This is the body-side half of a toy robot's hollow left arm. It carries the arm on its shoulder pin and closes against the outer half.

Datum: the pin's axis and the arm's seam plane; x rearward, z up.
- The outer half ends in a flat flange, 0.35 mm thick, on the seam plane. Its edge runs 0.7 mm inside this outline (x, z, corner radius): (-15.5, 15.5, 15), (14, 15.5, 12), (20, -33.5, 15), (-26, -59.5, 14), (-40.5, -31.5, 13), (-11.5, -21, 7), (-11.5, -10.5, 6), (-15.5, -5.5, 10).
- The arm is open at the wrist, cut through (-27.8, -42.3) square to the 203 degree direction. The hand is trapped there.
- The pin is 4 mm, with a collar 8.8 mm across and 1.2 mm thick on the body side and a 9 mm washer inside the arm.
- The robot's body begins 7.35 mm from the seam plane.

The pin must turn with the arm against 90 N mm. Children handle the edges. 100,000 a year.

Two things shape this half: the small gap to the body and the edge that a child touches. It is a shallow tray drawn from 0.35 mm mild steel.

The tray is 6.6 mm deep, which leaves 0.75 mm to the body. A collar 1.2 mm thick on that face would strike the body, so its seat is sunk 1 mm. The collar then ends 6.8 mm from the seam plane, 0.55 mm clear. The seat is flat over 9.6 mm for the 8.8 mm collar, and its hole is 4.1 mm.

Round the tray runs a flat flange for the outer half to lie on. Beyond it the rim is curled through 270 degrees, until its edge bears on the outer half's flange. That one curl joins the halves, traps the hand and hides both raw edges. It is 1.4 mm across and stays within the given outline. The rim stands upright until the hand is in place. At the wrist the tray is simply cut off, which leaves a raw edge. With a plain hand, which reaches only 6 mm from the seam plane there, a child can touch it: the tray's floor stands 0.6 mm proud of the hand, and the curl's cut ends stand out about 2 mm on each side. So the hand's designer is asked for a rim that covers the cut, 1.6 mm thick and at least 0.2 mm beyond the arm all round. It is 25.6 mm wide, evenly about the wrist's middle, because the same hand fits both arms; on the body side it ends 6.8 mm from the seam plane, 0.55 mm clear. The tray's cut is flat, so that the rim can lie close against it. The arm must not be made with a hand that lacks this rim.

The part in build123d (millimetres):

```python
"""Left arm back.

The origin is on the pin's axis in the seam plane. Here x points rearward, y up (the brief's z) and z away from the body.
"""

import math
from functools import cache
from build123d import *

TIN = 0.35
ARM_Y = 44
ARM_BEADS = [((0, 0), 12), ((2.5, -14), 10.5), ((3.5, -25.5), 11.8), ((-8.5, -33.5), 10.3), ((-20, -39), 11.5)]
ARM_OUTLINE = [(-15.5, 15.5, 15), (14, 15.5, 12), (20, -33.5, 15), (-26, -59.5, 14), (-40.5, -31.5, 13), (-11.5, -21, 7), (-11.5, -10.5, 6), (-15.5, -5.5, 10)]
ARM_ROOT = 0.6
ARM_FLANGE = 3.2
ARM_CURL = 1.5 * TIN
TRAY_H, TRAY_EDGE, TRAY_BOSS, TRAY_SINK = 6.6, 3, 11.6, 1  # the arm's inner side, with the sunk seat of the pin
WRIST_ANGLE, WRIST = 203, 8.5
RUN = 0.1
STUD_D = 4


def polar(radius, angle):
    return Vector(radius * math.cos(math.radians(angle)), radius * math.sin(math.radians(angle)))


def trail(steps, heading=0, side=0):
    """The edges of a run of straights and (angle, radius) bends from the origin, or of a line beside it."""
    at, edges = Vector(), []
    for step in steps:
        start = at + polar(side, heading + 90)
        if isinstance(step, tuple):
            angle, radius = step[0], math.copysign(step[1], step[0])
            centre = at + polar(radius, heading + 90)
            edges.append(Edge.make_three_point_arc(start, *(centre + polar(radius - side, heading - 90 + angle * f) for f in (0.5, 1))))
            heading += angle
            at = centre + polar(radius, heading - 90)
        else:
            edges.append(Edge.make_line(start, start + polar(step, heading)))
            at += polar(step, heading)
    return edges


def strip(steps, thick, heading=0):
    """The section of a bent strip whose middle line follows the steps."""
    left, right = (trail(steps, heading, way * thick / 2) for way in (1, -1))
    ends = [Edge.make_line(left[0] @ 0, right[0] @ 0), Edge.make_line(left[-1] @ 1, right[-1] @ 1)]
    face = Face(Wire([*left, *right, *ends]))
    return face if face.normal_at().Z > 0 else -face


def run_length(steps):
    return sum(math.radians(abs(s[0])) * s[1] if isinstance(s, tuple) else s for s in steps)


def rounded(corners):
    """A polygon from (x, y) or (x, y, radius) corners."""
    with BuildSketch() as shape:
        Polygon(*[c[:2] for c in corners], align=None)
        for x, y, radius in [c for c in corners if len(c) == 3]:
            fillet(shape.vertices().sort_by_distance((x, y, 0))[0], radius)
    return shape.sketch


WRIST_BEAD = Vector(ARM_BEADS[-1][0])
WRIST_PLANE = Plane(WRIST_BEAD + polar(WRIST, WRIST_ANGLE), z_dir=polar(1, WRIST_ANGLE))


def arm_outline(inset):
    with BuildSketch() as outline:
        add(rounded(ARM_OUTLINE))
        offset(amount=-inset, kind=Kind.INTERSECTION)
    return outline.sketch


@cache
def tray_form(inset, flange):
    """The arm's inner side, hanging from a block whose underside is the flange."""
    with BuildPart() as form:
        with BuildSketch(Plane.XY.offset(inset - TIN)):
            add(arm_outline(flange))
        extrude(amount=4)
        with BuildSketch():
            add(arm_outline(ARM_FLANGE + inset))
        extrude(amount=inset - TRAY_H)
        fillet(form.faces().filter_by(Axis.Z).sort_by(Axis.Z)[1].inner_wires()[0].edges(), ARM_ROOT + inset)
        fillet(form.faces().sort_by(Axis.Z)[0].edges(), TRAY_EDGE - inset)
        with BuildSketch(Plane.XY.offset(inset - TRAY_H)):  # the seat of the pin's collar
            Circle(TRAY_BOSS / 2 + inset * math.tan(math.pi / 8))
        extrude(amount=TRAY_SINK, taper=45, mode=Mode.SUBTRACT)
    return form.part


def rim_steps(folded):
    """The rim of the inner half: curled until its edge bears on the outer half's flange, or still upright."""
    curl = [(270, ARM_CURL)]
    return curl if folded else [(90, ARM_CURL), run_length(curl) - run_length([(90, ARM_CURL)])]


def arm_rim(steps):
    path = arm_outline(ARM_CURL + TIN / 2).wire()
    top = path.edges().filter_by(GeomType.LINE).sort_by(Axis.Y)[-1]
    with BuildPart() as rim:
        with BuildSketch(Plane(top @ 0.5 - Vector(0, 0, TIN / 2), x_dir=(0, 1, 0), z_dir=(1, 0, 0))):
            add(strip(steps, TIN))
        sweep(path=path)
    return rim.part


folded = True

with BuildPart() as back:
    add(tray_form(0, ARM_CURL + TIN / 2))
    add(tray_form(TIN, -1), mode=Mode.SUBTRACT)
    add(arm_rim(rim_steps(folded)))
    with BuildSketch():
        Circle((STUD_D + RUN) / 2)
    extrude(amount=-ARM_Y, mode=Mode.SUBTRACT)
    split(bisect_by=WRIST_PLANE, keep=Keep.BOTTOM)  # a raw edge, for the hand's rim to cover

result = back.part
```
